A hardened steel ball of 13 mm carries the upright of a worn arm support. Design the seat that it turns in. It must run without grease, next to clothing, and let sweat and dust out.

From the ball's centre, z up:
- The seat drops into a round recess, 18.2 mm across, whose floor is at z = −10. A 6 mm hole leads on down from the floor.
- A separate cap holds the ball from z = 0 upward and reaches down round the seat's rim, with a bore of 18.1 mm.

The ball turns and tilts by up to 25 degrees, at the pace of an arm. It presses down with 60 N at work. If the upright falls against the cap, it levers the ball sideways with up to 600 N.

Quantity: 10 a year.

Acetal slides on hardened steel without grease and turns cleanly, so the piece is turned from rod. Seat and outside are cut in one chucking, which keeps them concentric.

The spherical seat has a radius of 6.55 mm, 0.05 more than the ball, so the ball turns freely. It ends at the ball's centre plane, so the ball simply drops in and the cap does the holding.

A 6 mm bore through the floor meets the hole below and drains the seat. What is left bears 60 N over π × (6.55² − 3²) = 107 mm², or 0.6 MPa. In a fall, 600 N on the lower half of the ball's side, 64 mm², gives 9 MPa, which acetal takes.

The outside is 18 mm by 10 mm high. That leaves a 2.45 mm wall just under the rim, backed by the recess and the cap. The lower edge has a 0.5 mm chamfer to lead it in.

CAD program (OpenSCAD, mm):

```openscad
// Ball socket.

$fn = 96;

LEAD = 0.5;  // lead-in chamfer
BALL_D = 13;
BALL_PLAY = 0.1;
SOCKET_D = 18;
SOCKET_H = 10;
DRAIN_D = 6;

SEAT_R = (BALL_D + BALL_PLAY) / 2;
SEAT_ANGLE = acos(DRAIN_D / 2 / SEAT_R);  // from the rim down to the drain
SEAT_STEPS = 24;

// The half section (r, z)
SOCKET = concat(
    [
        [DRAIN_D / 2, -SOCKET_H],
        [SOCKET_D / 2 - LEAD, -SOCKET_H],
        [SOCKET_D / 2, LEAD - SOCKET_H],
        [SOCKET_D / 2, -0.3],
        [SOCKET_D / 2 - 0.3, 0]
    ],
    [for (i = [0 : SEAT_STEPS])
        let (a = SEAT_ANGLE * i / SEAT_STEPS)
        [SEAT_R * cos(a), -SEAT_R * sin(a)]]
);

module ball_socket() {
    rotate_extrude()
        polygon(SOCKET);
}

ball_socket();
```
